- Holds a small loudspeaker upright behind the sound slots of a toy, without buzzing.
- Datum: the level tops of two posts, 36.6 mm apart and 5.6 mm across, with holes for 2.6 mm screws.
- The speaker stands midway between the posts. It is a disc 28 mm across with a rim 2.6 mm thick; the top of the rim is 1 mm below the datum.
- The posts' grooves hold the disc's sides, and a rest carries it from below. Its top is still free to lean forward or back.
- A self-adhesive foam pad, 10 × 2.4 × 1.5 mm, goes between clamp and rim.
- The speaker weighs 5 g; the toy may fall from a table.
- Screwed down from above. 40,000 a year.

The clamp only has to press a pad and stop a 5 g disc from leaning, so a small flat bar is enough. It is injection moulded in ABS.

The bar is 1.6 mm thick and 7 mm wide, and lies on both posts with 2.9 mm holes for the screws. The space above the rim is 1 mm and the pad is 1.5 mm, so the screws squeeze the foam by 0.5 mm. That keeps the speaker loaded and quiet without pressing hard plastic on its frame.

Two lips, 16 mm long, reach 2.5 mm down in front of and behind the rim. They are 2.9 mm apart for a rim of 2.6 mm, so the disc drops in easily but cannot lean out. At the middle they overlap the rim by 1.5 mm.

The model, in OpenSCAD:

```openscad
// Speaker clamp, drawn in its place in the toy: z points up and the toy's front is toward -y.
//
// The tops of the posts lie at z = 37.5, and the middle between them at x = 0, y = -41.2.

$fn = 96;
eps = 0.01;

SPEAKER_D = 28;
SPEAKER_Y = -41.2;
SPEAKER_Z = 22.5;
SPEAKER_RIM = 2.6;
SPEAKER_SCREW_X = 18.3;
PAD_T = 1.5;
PAD_SQUEEZE = 0.5;
CLEAR_D = 2.9;

CLAMP_Z = SPEAKER_Z + SPEAKER_D / 2 + PAD_T - PAD_SQUEEZE;
CLAMP_W = 7;
CLAMP_T = 1.6;
LIP = [16, 1.2, 2.5];

module plate() {
    linear_extrude(CLAMP_T)
        difference() {
            hull()
                for (x = [-1, 1] * SPEAKER_SCREW_X)
                    translate([x, 0]) circle(d = CLAMP_W);
            for (x = [-1, 1] * SPEAKER_SCREW_X)
                translate([x, 0]) circle(d = CLEAR_D);
        }
}

// lips before and behind the speaker's rim
module lips() {
    for (y = [-1, 1] * (SPEAKER_RIM + 1.5) / 2)
        translate([-LIP[0] / 2, y - LIP[1] / 2, -LIP[2]])
            cube([LIP[0], LIP[1], LIP[2] + eps]);
}

translate([0, SPEAKER_Y, CLAMP_Z])
    union() {
        plate();
        lips();
    }
```
